- One of nine blades in a centrifugal fan wheel that moves 0.28 m³/s of air at 194 Pa, quietly, day and night.
- Datum: wheel axis; upper face of the back disc z = 0.
- Air path: the blade starts at a radius of 140 mm, at 20° to the tangent, and ends at 198 mm, at 22°. It leans back from the direction of turning, clockwise from above.
- Back disc: 1.5 mm thick, below z = 0.
- Front shroud: 1.2 mm thick, underside at z = 60, flat beyond a radius of 146.5 mm.
- Both have slots, 11.5 x 1.5 mm, centred at radii of 152 and 186 mm and lying along the blade. The blade must hold disc and shroud together for good.
- Speed: 1,200 rpm.
- Weight at this radius loads the joints and the motor's bearings.
- Quantity: 18,000 a year.

At 18,000 a year a stamping tool pays, so the blade is blanked from 1.2 mm aluminium 5052-H32 and rolled to a curve.

A single arc meets both angles. Its radius is (198² - 140²)/2/(198 cos 22° - 140 cos 20°) = 188 mm. With one radius, plain rolling is enough. The blade is about 152 mm long along the arc and 60 mm high, which fills the space between the disc and the flat part of the shroud.

Each long edge has two lugs, 10 mm wide. They pass through the slots and are staked over into heads 2.4 mm wide, which can't pull back through 1.5 mm slots. No rivets or welds are needed, and the sheet isn't softened by heat.

The blade weighs 152 x 60 x 1.2 mm³ x 0.0027 g/mm³ = 30 g. At a mean radius near 170 mm it pulls outward with 0.03 x 126² x 0.17 = 80 N. Four lugs share that: 20 N on 12 mm² each, under 2 MPa.

The model, in FreeCAD:

```python
"""Fan blade.

The origin is the centre of the blade's arc; the wheel's axis stands at x = BLADE_CENTRE, y = 0.
z = 0 is the upper face of the back disc.
"""

import FreeCAD as App
import Part
from FreeCAD import Vector
from math import acos, cos, degrees, radians, sqrt

DISC_T = 1.5
BLADE_T = 1.2
SHROUD_T = 1.2
BLADE_H = 60
BLADE_R1, BLADE_R2, BETA1, BETA2 = 140, 198, 20, 22
LUG_RS = (152, 186)
LUG_W = 10
HEAD_W, HEAD_H = 2.4, 0.7  # a lug's end once it is staked
BLADE_R = round((BLADE_R2**2 - BLADE_R1**2) / 2 / (BLADE_R2 * cos(radians(BETA2)) - BLADE_R1 * cos(radians(BETA1))))
BLADE_CENTRE = sqrt(BLADE_R1**2 + BLADE_R**2 - 2 * BLADE_R1 * BLADE_R * cos(radians(BETA1)))


def blade_angle(r):
    """Angle about a blade's centre of curvature at which it crosses the wheel's radius r."""
    return degrees(acos((BLADE_CENTRE**2 + BLADE_R**2 - r**2) / (2 * BLADE_CENTRE * BLADE_R)))


def curved_plate(thickness, z, height, start, end):
    """Upright plate along the blade's arc, from angle start to angle end."""
    centre, axis = Vector(0, 0, z), Vector(0, 0, 1)
    a, b = radians(start), radians(end)
    outer = Part.ArcOfCircle(Part.Circle(centre, axis, BLADE_R + thickness / 2), a, b)
    inner = Part.ArcOfCircle(Part.Circle(centre, axis, BLADE_R - thickness / 2), a, b)
    wire = Part.Wire([
        outer.toShape(),
        Part.LineSegment(outer.EndPoint, inner.EndPoint).toShape(),
        inner.toShape(),
        Part.LineSegment(inner.StartPoint, outer.StartPoint).toShape(),
    ])
    return Part.Face(wire).extrude(Vector(0, 0, height))


staked = True

lug = degrees(LUG_W / BLADE_R)
low, high = -DISC_T, BLADE_H + SHROUD_T
head_w, head_h = (HEAD_W, HEAD_H) if staked else (BLADE_T, HEAD_H * HEAD_W / BLADE_T)

blade = curved_plate(BLADE_T, 0, BLADE_H, blade_angle(BLADE_R1), blade_angle(BLADE_R2))
lugs = []
for r in LUG_RS:
    start, end = blade_angle(r) - lug / 2, blade_angle(r) + lug / 2
    lugs.append(curved_plate(BLADE_T, low, high - low, start, end))
    lugs.append(curved_plate(head_w, low - head_h, head_h, start, end))
    lugs.append(curved_plate(head_w, high, head_h, start, end))

result = blade.multiFuse(lugs).removeSplitter()
Part.show(result)
```
